This is the hand lever of a quarter-turn gas valve, and it must show from a distance whether the valve is open. Datum is the top of the valve's neck, 17.2 mm outside and 14.2 inside; two opposite arcs form its last 3 mm, with end faces 2 mm off the axis planes, and the lever must stop on them after 90°. A brass core, 17 mm across with a 13 mm step 1 mm high at its foot, carries it from 0.4 to 10.7 mm up; an M5 set screw enters the core's side flat, 7.5 mm off the axis, at 4.5. With the valve open, this flat faces square to the flow. A panel nut lies 7.2 mm below the datum. Turning takes up to 2 N m with at most 60 N by hand, a 100 N shove at the tip must not break it, it may sweep 50 mm, and the valve reaches 148 °C. Make 5,000 a year.

Glass-filled nylon is light, stays comfortable on a hot valve and can be moulded straight round the brass core. The nylon runs under the core's rim at the step, so the core cannot pull out.

The lever is a long pointer with a raised arrow, plain to read from afar. At 60 N, 2 N m needs a 34 mm arm; the tail reaches 40.7 and sweeps 41. Shallow flutes on the flanks give grip and run with the mould's pull. The pointer is hollow underneath with 2.4 mm walls, to keep the sections even.

The hub drops 6 mm round the neck, 1.2 above the nut. Inside, two lugs 4 mm wide overlap the arcs by 2.6 mm in height. A 100 N shove gives about 260 N on each, 80 MPa: bearable for moist nylon at room temperature, but to be tested hot. A drafted side hole, 5.8 mm at the core, admits the screw.

The part in CadQuery (millimetres):

```python
"""Handle. Heights count from the pointer's underside, 5.2 mm above the top of the valve's neck."""

from math import acos, atan2, cos, hypot, radians, sin, sqrt, tan
import cadquery as cq

LUG_W = 4
EDGE = 0.3
HUB_R = 11.3
HUB_H = 11.2
WAIST_R = 11.5
TAIL, SHOULDER, POINT = (-40.7, 6.7), (19.8, 6.1), (26.4, 0)
CROWN_X, CROWN_H, CROWN_ALONG_R, CROWN_ACROSS_R = -9, 8.9, 400, 55
FLANK_DRAFT, DRAFT, CORNER_R, BLEND_R = 2.5, 0.7, 1, 0.4
FLUTE_R, FLUTE_DEPTH, FLUTE_PITCH = 0.6, 0.22, 1.17
TAIL_FLUTES, NOSE_FLUTES = (26, 4.4), (9, 2.4)  # count, and the first one's distance from the corner
ARROW, ARROW_H = [(21.4, 0), (12.2, 3), (13.5, 0), (12.2, -3)], 0.35
SCREW_Z, SCREW_HOLE = -0.7, 5.8
WALL, POCKET_R, RECESS_R, RECESS_H, LUG_R, LUG_H = 2.4, 0.7, 9, 6.4, 7.1, 3
INSERT_D, INSERT_H, INSERT_FLAT_Y, STEP_D, STEP_H = 17, 10.3, 7.5, 13, 1
INSERT_Z = RECESS_H - HUB_H


def make_insert_blank():
    step, rim = STEP_D / 2, INSERT_D / 2
    blank = (
        cq.Workplane("XZ")
        .polyline([(0, 0), (step, 0), (step, STEP_H), (rim, STEP_H), (rim, INSERT_H - EDGE), (rim - EDGE, INSERT_H), (0, INSERT_H)])
        .close()
        .revolve(360, (0, 0, 0), (0, 1, 0))
    )
    # a smooth flat round the tapped hole, on which the mould's side core shuts
    flat = cq.Workplane("XZ", origin=(0, -INSERT_FLAT_Y, 0)).rect(2 * INSERT_D, 3 * INSERT_H).extrude(INSERT_D)
    return blank.cut(flat)


def crown(drop=0):
    """All that lies under the handle's domed top, lowered by drop."""
    axis_z, arc = CROWN_H - CROWN_ALONG_R, 16
    half = 2 * WAIST_R
    side = CROWN_H - CROWN_ACROSS_R + sqrt((CROWN_ACROSS_R - drop) ** 2 - half**2)
    return (
        cq.Workplane("YZ", origin=(CROWN_X, 0, 0))
        .moveTo(-half, -2 * CROWN_H)
        .lineTo(half, -2 * CROWN_H)
        .lineTo(half, side)
        .threePointArc((0, CROWN_H - drop), (-half, side))
        .close()
        .revolve(arc, (0, axis_z, 0), (1, axis_z, 0))
        .rotate((CROWN_X, 0, axis_z), (CROWN_X, 1, axis_z), -arc / 2)
    )


def waist_point(corner, radius=WAIST_R):
    """Where the flank from this corner runs into the round waist."""
    x, y = corner
    swing = acos(WAIST_R / hypot(x, y))
    angle = atan2(y, x) + (swing if x > 0 else -swing)
    return radius * cos(angle), radius * sin(angle)


def inset_corners(inset):
    """The tail, shoulder and point, with all sides of the outline moved in."""
    run, rise = POINT[0] - SHOULDER[0], SHOULDER[1]
    nose = (rise / hypot(run, rise), run / hypot(run, rise))

    def moved(corner, end):
        flank = waist_point(corner, 1)
        step = inset / (1 + flank[0] * end[0] + flank[1] * end[1])
        return corner[0] - step * (flank[0] + end[0]), corner[1] - step * (flank[1] + end[1])

    return moved(TAIL, (-1, 0)), moved(SHOULDER, nose), (POINT[0] - inset / nose[0], 0)


def plan(inset=0):
    """The pointer's outline with rounded corners."""
    tail, shoulder, point = inset_corners(inset)
    radius = WAIST_R - inset
    (front_x, front_y), (back_x, back_y) = waist_point(SHOULDER, radius), waist_point(TAIL, radius)
    outline = (
        cq.Workplane()
        .moveTo(*point)
        .lineTo(*shoulder)
        .lineTo(front_x, front_y)
        .threePointArc((0, radius), (back_x, back_y))
        .lineTo(*tail)
        .lineTo(tail[0], -tail[1])
        .lineTo(back_x, -back_y)
        .threePointArc((0, -radius), (front_x, -front_y))
        .lineTo(shoulder[0], -shoulder[1])
        .close()
        .val()
    )
    return outline.fillet2D(CORNER_R - inset, [v for v in outline.Vertices() if abs(v.X) > WAIST_R])


def hollow_end(corner, inset):
    """Where the inside of this corner's flank meets the wall round the hub."""
    x, y = waist_point(corner)
    swing = acos((WAIST_R - WALL - inset) / (WAIST_R + inset))
    angle = atan2(y, x) + (-swing if corner[0] > 0 else swing)
    return (WAIST_R + inset) * cos(angle), (WAIST_R + inset) * sin(angle)


def tail_hollow(inset=0):
    """The underside's pocket in the tail."""
    tail, _, _ = inset_corners(WALL + inset)
    x, y = hollow_end(TAIL, inset)
    outline = (
        cq.Workplane()
        .moveTo(*tail)
        .lineTo(tail[0], -tail[1])
        .lineTo(x, -y)
        .threePointArc((-WAIST_R - inset, 0), (x, y))
        .close()
        .val()
    )
    return outline.fillet2D(CORNER_R - inset, outline.Vertices())


def nose_hollow(inset=0):
    """The underside's pocket in the nose."""
    _, shoulder, point = inset_corners(WALL + inset)
    x, y = hollow_end(SHOULDER, inset)
    outline = (
        cq.Workplane()
        .moveTo(*point)
        .lineTo(*shoulder)
        .lineTo(x, y)
        .threePointArc((WAIST_R + inset, 0), (x, -y))
        .lineTo(shoulder[0], -shoulder[1])
        .close()
        .val()
    )
    return outline.fillet2D(CORNER_R - inset, outline.Vertices())


def domed(outline, angle, blend, drop=0):
    """An outline raised with draft as far as the crown, and blended into it."""
    height = CROWN_H + 1
    top = outline(height * tan(radians(angle))).translate(cq.Vector(0, 0, height))
    part = cq.Workplane(obj=cq.Solid.makeLoft([outline(), top], True))
    return part.intersect(crown(drop)).faces(">Z").edges().fillet(blend)


def flutes(corner, count, first):
    """A row of grip flutes on the +Y flank, leaning with its draft."""
    along = (cq.Vector(*waist_point(corner)) - cq.Vector(*corner)).normalized()
    out = cq.Vector(*waist_point(corner)).normalized()
    rise = cq.Vector(0, 0, 1) - out * tan(radians(FLANK_DRAFT))
    start = cq.Vector(*corner) + along * first + out * (FLUTE_R - FLUTE_DEPTH) - rise
    return [cq.Solid.makeCylinder(FLUTE_R, CROWN_H + 2, start + along * (FLUTE_PITCH * i), rise) for i in range(count)]


def screw_hole():
    """The drafted opening through which the set screw reaches the insert."""
    return (
        cq.Workplane("XZ", origin=(0, -INSERT_FLAT_Y, 0))
        .center(0, SCREW_Z)
        .circle(SCREW_HOLE / 2)
        .extrude(2 * HUB_R, taper=-DRAFT)
    )


arrow = cq.Workplane().polyline(ARROW).close().extrude(CROWN_H + ARROW_H).intersect(crown(-ARROW_H))

# pointer
rows = flutes(TAIL, *TAIL_FLUTES) + flutes(SHOULDER, *NOSE_FLUTES)
rows += [flute.mirror("XZ") for flute in rows]
handle = domed(plan, FLANK_DRAFT, BLEND_R).cut(cq.Workplane().newObject(rows)).union(arrow)
for pocket in (tail_hollow, nose_hollow):
    handle = handle.cut(domed(pocket, DRAFT, POCKET_R, WALL))

# hub
hub = cq.Workplane("YX").circle(HUB_R).extrude(HUB_H, taper=DRAFT).faces("<Z").edges().fillet(BLEND_R)
handle = handle.union(hub)

# recess over the neck's rim, with two stop lugs
recess = (
    cq.Workplane(origin=(0, 0, -HUB_H))
    .circle(RECESS_R + RECESS_H * tan(radians(DRAFT)))
    .extrude(RECESS_H, taper=DRAFT)
)
lugs = (
    cq.Workplane("YX", origin=(0, 0, INSERT_Z))
    .rarray(1, 2 * LUG_R + LUG_W, 1, 2)
    .rect(LUG_W, LUG_W)
    .extrude(LUG_H, taper=DRAFT)
)
handle = handle.cut(recess).union(lugs)
handle = handle.cut(make_insert_blank().translate((0, 0, INSERT_Z))).cut(screw_hole())

result = handle
```
